Inside a prosthetic thumb, this piece carries a linear drive and both joints, and takes the drive's 265 N and a 36 N pinch whose line passes about 45 mm from the thumb's root axle. With that 3 mm axle as datum, x to the tip and z to the gripping side, it straddles a 10 mm wide bracket, whose fork holds the nut and reaches x 9.1 when the thumb is fully open; the tip, 9.9 mm wide, hinges on another 3 mm axle at (66, -11.5); the drive, 10 mm across and 42 mm long, has an M6 x 0.5 nose and lies along z -11, and its nut's 3.5 mm trunnions must be guided there from x -3.6 to 5.6, the open stop. A 1.5 mm pin has to be pressed into the bracket at (1.4, -3.4) after assembly. Nylon shells seat on its cheeks at the tip joint and leave 13.6 mm of width, and 200 are needed each year.

In a grip the drive pushes the nut away from its nose, so the frame must be stiff along that line. Two 1.6 mm rails run from axle to axle, 10.4 mm apart, which leaves the motor 0.2 mm on each side. A 3 mm cross block joins them and is threaded for the drive's nose.

Each rail has a slot, 3.56 mm wide, for the nut's trunnions. Its closed end stops the nut where the thumb is fully open; its other end is open, so the nut slides in from there. At that stop the edges of the bracket's fork come close to the root bay's two corners at the block. These have a radius of 1 mm, which clears the edges by 0.09 mm with the thumb central; the motor bay's 1.55 mm would overlap them by 0.12 mm and catch the thumb 1.2° early. If the thumb lies to one side in its 0.2 mm of play, the corner's curve eases it back by 0.1 mm at most, and it still reaches the stop. A 2 mm hole through the cheeks lets the link's pin be pressed in.

The pinch bends the rails with 1.6 N m at most. At 7 mm depth, two rails have a section modulus of 26 mm³, so the pinch's stress stays within about 60 MPa. The drive's full 265 N asks more beside the slot. Above its closed end 6.1 mm of rail is left, and the force passes 6.4 mm from the middle of it: 1.7 N m on 20 mm³, with the direct pull about 100 MPa. With the thumb shut, the fork stands 18° off square and presses the trunnions on the lips below the slot with 86 N, 9.2 mm out: 0.79 N m on two lips 3.4 mm deep, about 130 MPa. That suits 7075, which yields near 500 MPa, milled from a block: the side outline and axle holes in one set-up, then the bays, with a 2 mm cutter for the root bay's corners, and last the nose's thread from the root end. It is anodised black.

CAD program (CadQuery, mm):

```python
"""Thumb frame."""

import math
import cadquery as cq

AXLE_D = 3
FINGER_HALF = 6.8
NOSE_D = 6
THUMB_OPEN = 45
THUMB_DRAWN = 41
THUMB_GRIPS = 18
THUMB_AXIS = -11
TIP_JOINT = 66 - 11.5j
THUMB_ANCHOR = -3.7j
RAIL_IN = 5.2
BLOCK_X = 9.7
BLOCK_END = 12.7
TRUNNION_D = 3.5


def turn(degrees):
    return complex(math.cos(math.radians(degrees)), math.sin(math.radians(degrees)))


def uv(p):
    return p.real, p.imag


def outline(points):
    """A closed wire in XZ through corners (u, v) or (u, v, radius)."""
    corners, runs = [complex(*p[:2]) for p in points], []
    for k, (p, c) in enumerate(zip(points, corners)):
        a, b = corners[k - 1] - c, corners[(k + 1) % len(corners)] - c
        a, b, r = a / abs(a), b / abs(b), p[2] if len(p) > 2 else 0
        half = abs(math.atan2((a / b).imag, (a / b).real)) / 2
        runs.append([c + a * r / math.tan(half), c + (a + b) / abs(a + b) * r * (1 / math.sin(half) - 1), c + b * r / math.tan(half)] if r else [c])
    path = cq.Workplane("XZ").moveTo(*uv(runs[0][-1]))
    for run, after in zip(runs, runs[1:] + runs[:1]):
        if abs(after[0] - run[-1]) > 1e-6:
            path = path.lineTo(*uv(after[0]))
        if len(after) == 3:
            path = path.threePointArc(uv(after[1]), uv(after[2]))
    return path.close()


def oblong(u0, u1, v0, v1, r):
    """An upright block with rounded corners, drawn in (x, y)."""
    return (
        cq.Workplane("XY")
        .center((u0 + u1) / 2, (v0 + v1) / 2)
        .rect(u1 - u0, v1 - v0)
        .extrude(20, both=True)
        .edges("|Z")
        .fillet(r)
    )


FORK_LEAN = THUMB_DRAWN - THUMB_GRIPS


def frame_side():
    """The trunnions' slot ends where the thumb is fully open."""
    slot, (x, z) = TRUNNION_D / 2 + 0.03, uv(TIP_JOINT)
    end = TRUNNION_D / 2 - THUMB_AXIS * math.tan(math.radians(THUMB_OPEN - THUMB_GRIPS))
    return outline([(-5, -14.2, 0.5), (4, -16.2, 6), (13, -16.2, 6), (24, -12.5, 6), (50, -12.5, 6), (x + 2.9, z - 3.2, 2.8), (x + 2.9, z + 2.6, 2.8), (45, -5.5), (14, -4.2, 6),
                    (7, -3.4, 3), (2, 3.2, 3), (-3, 3.2, 3), (-5, -5, 1), (-5, THUMB_AXIS + slot, 0.4), (end, THUMB_AXIS + slot, slot), (end, THUMB_AXIS - slot, slot), (-5, THUMB_AXIS - slot, 0.4)])


def frame_bays():
    """The root bay's corners are tighter: they clear the bracket's fork at the open stop."""
    return [oblong(-12, BLOCK_X, -RAIL_IN, RAIL_IN, 1), oblong(BLOCK_END, 74, -RAIL_IN, RAIL_IN, 1.55)]


PIN_WAY = THUMB_ANCHOR * turn(FORK_LEAN)  # the link's pin is pressed in through the cheek here

part = frame_side().extrude(FINGER_HALF, both=True)
for bay in frame_bays():
    part = part.cut(bay)
for d, centre in ((AXLE_D, 0j), (AXLE_D, TIP_JOINT), (2, PIN_WAY)):
    part = part.cut(cq.Workplane("XZ").moveTo(*uv(centre)).circle(d / 2).extrude(9, both=True))
part = part.cut(
    cq.Workplane("YZ")
    .workplane(offset=BLOCK_X - 1)
    .moveTo(0, THUMB_AXIS)
    .circle(NOSE_D / 2)
    .extrude(BLOCK_END - BLOCK_X + 2)
)

result = part
```
